The foot of a bench-mounted robot arm has a wiring room, 104 mm across and open below, that must be closed against dust and splashes and opened again for service. Measured up from the mounting face, the room's mouth is a recess 120 mm across and 6 mm deep, with four M3 threads in its floor, 90 degrees apart on a 111 mm circle; a foam ring 1.5 mm thick lies on that floor and has to be squeezed to 1 mm. Nothing may stand below the mounting face, which lies flat on the bench, the foam's push is the only load, and 500 are needed a year.

Height decides this piece. Of the recess's 6 mm, the squeezed foam takes 1 and the head of an M3 cap screw takes 3, which leaves 2 for the cover. A 2 mm sheet would put the heads level with the bench, so I take 1.52 mm and keep 0.48 mm clear.

The cover is a flat disc, laser-cut from 5052 sheet, deburred and anodised. At 119.4 mm across it has 0.3 mm of play all round and drops into the recess without fitting. Four 3.4 mm holes pass the screws, with 2.5 mm of metal left outside each. It needs no bends or ribs, as it only has to press the foam.

The model, in CadQuery:

```python
"""Base cover. z = 0 is its underside, which lies 3.48 above the mounting face; z points up into the wiring room."""

import math

import cadquery as cq

CLEARANCE = {2: 2.4, 2.5: 2.9, 3: 3.4, 4: 4.5, 8: 9}
SHEET = 1.52
COVER_RECESS = 120
COVER_CIRCLE = 111
COVER_ANGLES = (22, 112, 202, 292)
COVER_SCREW = (3, 8)


def around(radius, angles):
    return [
        (radius * math.cos(math.radians(angle)), radius * math.sin(math.radians(angle)))
        for angle in angles
    ]


result = (
    cq.Workplane("XY")
    .circle(COVER_RECESS / 2 - 0.3)
    .pushPoints(around(COVER_CIRCLE / 2, COVER_ANGLES))
    .circle(CLEARANCE[COVER_SCREW[0]] / 2)
    .extrude(SHEET)
)
```
